A robot arm's tool lead leaves the side of the forearm, makes a loose loop and enters the wrist. This part covers the loop. 1,000 a year.

Positions are in mm: x from the forearm's middle, y along it from the elbow, z up from the floor sheet that the part closes against.
- The lead, 5 thick, comes up at (27, 350), rises until its top is at z = 43 and goes down at the wrist axis, (0, 430). It moves as the wrist bends and mustn't be pinched.
- Four M3 pillars, 5.5 across flats, stand on the sheet at (-32, 344), (4, 344), (-25, 443.5) and (25, 443.5). Their tapped tops are at z = 50.
- A gasket under the edge is 1 thick when squeezed.
- Stay within 48 of the wrist axis at that end.
- Users may bring out two more leads toward the elbow, through bought grommets for 10 mm holes with 15 mm heads.
- Steam, broth splashes and hosing, IP65. No load but its own weight and knocks.

At 1,000 a year a mould pays for a deep, closed shell, and PC-ABS stands knocks. The box is 82 x 117 mm with even 2.5 mm walls and 1.1° of draft, so it draws off its core. Its far corners stay about 44 mm from the wrist axis, inside the 48 allowed.

The height follows from the pillars. The roof's inside is 49 mm above the rim, and the gasket adds 1, so the roof lands on the pillar tops at 50. The screws then clamp roof to pillar, and the gasket can't be overpressed. The lead at 43 keeps 7 mm of air. Four 3.4 mm holes in the roof take the M3 screws. Under bare heads a hose jet gets in through these holes and past the pillar tops, and the box misses IP65. So an M3 bonded sealing washer, a metal ring with a rubber lip, goes under each head. It is at most 7 mm across, to stay on the flat of the roof. With a washer 1 mm thick, M3x8 screws reach 4.5 mm into the pillars.

The two 10 mm grommet holes are in the end wall toward the elbow, one above the other at x = 24, 22 mm apart. There the 15 mm heads lie on flat wall, clear of the corner radius and of each other. They lie across the draw, so the mould needs one slide for both.

The part in CadQuery (millimetres):

```python
"""Cable box. Covers the loop in which the tool's lead and hose enter the wrist along its axis; it is screwed to four pillars that stand on its floor. z = 0 on its rim, 1 above the floor sheet."""

import cadquery as cq

DRAFT = 1.1
GASKET = 1
CLEARANCE = {3: 3.4, 4: 4.5, 5: 5.5, 6: 6.6, 8: 9, 12: 13.5}
HOOD_WALL = 2.5
PILLAR = 50
CABLE_BOX, CABLE_BOX_SCREWS = (-41, 41, 335, 452, 8), ((-32, 344), (4, 344), (-25, 443.5), (25, 443.5))
CABLE_BOX_H = PILLAR - GASKET + HOOD_WALL
BOX_GLANDS, GLAND_HOLE = ((24, 16), (24, 38)), 10  # spare ways for a user's leads, in the end wall toward the elbow


def pad(outline, height, edge, inset=0):
    """An outline drawn with draft from z = 0 to height, where its edge is rounded."""
    u0, u1, v0, v1, r = outline
    profile = cq.Sketch().rect(u1 - u0 - 2 * inset, v1 - v0 - 2 * inset).vertices().fillet(r - inset)
    return (
        cq.Workplane("XY", origin=((u0 + u1) / 2, (v0 + v1) / 2, 0))
        .placeSketch(profile)
        .extrude(height, taper=DRAFT)
        .faces(">Z")
        .edges()
        .fillet(edge)
    )


def moulded_shell(outline, height):
    """An open box with even walls and draft; z = 0 on its rim."""
    return pad(outline, height, 1.5 * HOOD_WALL).cut(pad(outline, height - HOOD_WALL, HOOD_WALL / 2, HOOD_WALL))


box = moulded_shell(CABLE_BOX, CABLE_BOX_H)

# a bonded sealing washer, at most 7 across, goes under each head
box = (
    box.copyWorkplane(cq.Workplane("XY", origin=(0, 0, CABLE_BOX_H)))
    .pushPoints(CABLE_BOX_SCREWS)
    .hole(CLEARANCE[3], HOOD_WALL + 1)
)

box = (
    box.copyWorkplane(cq.Workplane("XZ", origin=(0, CABLE_BOX[2], 0)))
    .pushPoints(BOX_GLANDS)
    .hole(GLAND_HOLE, HOOD_WALL + 1)
)

result = box
```
